The bumper of a driverless carrier slides on two pins through guide blocks, pushed outward by springs. A part across the pins' inner ends must stop the outward movement and tell two inductive switches that the bumper is out.

Datum: midway between the pins, on their line, in the plane of the blocks' inner faces.

- Pins: 364 mm apart, ends flush with the blocks at rest, tapped M5.
- Blocks: 30 mm wide, centred on the pins.
- Switches: sensing faces 12 mm wide and 26 mm high, centred 161 mm to each side and 45 mm up, set back 2.5 mm outward from the plane. They detect steel up to 3.2 mm away and are surely off from 6 mm.
- The bumper moves 14 mm inward. Castors sweep to 20.5 mm inside the plane.
- The chassis is 62 mm above the pins, but only 54 mm from 14 mm inside the plane.
- Spring force: 56 N in all. Yearly need: 600.

One flat plate can do both jobs, provided it is steel, which the switches detect well. I cut it by laser from 3 mm S235 and zinc it. Thickness plus stroke is 17 mm, inside the castors' 20.5 mm.

The bar is 384 x 20 mm, with 5.5 mm holes 364 mm apart for the pins' screws. At rest it lies against both blocks and so stops the bumper.

Two flags, 20 mm wide and centred at 161 mm, rise to 52 mm above the pins. They overlap the 12 mm switches by 4 mm on each side, cover the lower 20 of their 26 mm height, and at full stroke pass 2 mm under the lower part of the chassis. At rest each flag is 2.5 mm from its switch, which is on. After 3.5 mm of bumper movement the gap is 6 mm and the switch is off. The corners are rounded at 3 mm.

The model, in OpenSCAD:

```openscad
// Bumper tie. The outward stop; its two flags stand before the safety switches until the bumper is pushed in.

$fn = 96;

EDGE_BREAK = 0.3;  // on the plate's long cut edges, which are brushed on both sides
BLOCK_Y = 182;
BLOCK = 30;
PIN_Z = 46;
TIE_T = 3;
TIE_H = 20;
FLAG_W = 20;
FLAG_TOP = 98;
PROXIMITY_T = 12;
CLEARANCE_5 = 5.5;
CORNER_R = 3;
SIDES = [-1, 1];
eps = 0.01;

flag_x = (2 * BLOCK_Y - BLOCK - PROXIMITY_T) / 2;
flag_h = FLAG_TOP - PIN_Z;

// A round corner of the plate, with both rims broken.
module corner() {
    cylinder(r = CORNER_R - EDGE_BREAK, h = TIE_T);
    translate([0, 0, EDGE_BREAK])
        cylinder(r = CORNER_R, h = TIE_T - 2 * EDGE_BREAK);
}

// A rounded plate with broken edges, centred on x and y.
module plate(w, h) {
    hull()
        for (i = SIDES, j = SIDES)
            translate([i * (w / 2 - CORNER_R), j * (h / 2 - CORNER_R), 0])
                corner();
}

// Cuts an inner fillet and breaks its rims.
module fillet_cutter() {
    flare = CORNER_R + EDGE_BREAK + eps;
    rotate_extrude()
        polygon([
            [0, -eps],
            [flare, -eps],
            [CORNER_R, EDGE_BREAK],
            [CORNER_R, TIE_T - EDGE_BREAK],
            [flare, TIE_T + eps],
            [0, TIE_T + eps]
        ]);
}

// A flag that rises from the middle of the bar, with fillets at its root.
module flag() {
    translate([0, flag_h / 2, 0])
        plate(FLAG_W, flag_h);

    root_x = FLAG_W / 2 + CORNER_R;
    root_y = TIE_H / 2 + CORNER_R;
    difference() {
        translate([-root_x, TIE_H / 4, 0])
            cube([2 * root_x, root_y - TIE_H / 4, TIE_T]);
        for (i = SIDES)
            translate([i * root_x, root_y, 0])
                fillet_cutter();
    }
}

difference() {
    union() {
        plate(2 * BLOCK_Y + TIE_H, TIE_H);
        for (i = SIDES)
            translate([i * flag_x, 0, 0])
                flag();
    }
    for (i = SIDES)
        translate([i * BLOCK_Y, 0, -eps])
            cylinder(d = CLEARANCE_5, h = TIE_T + 2 * eps);
}
```
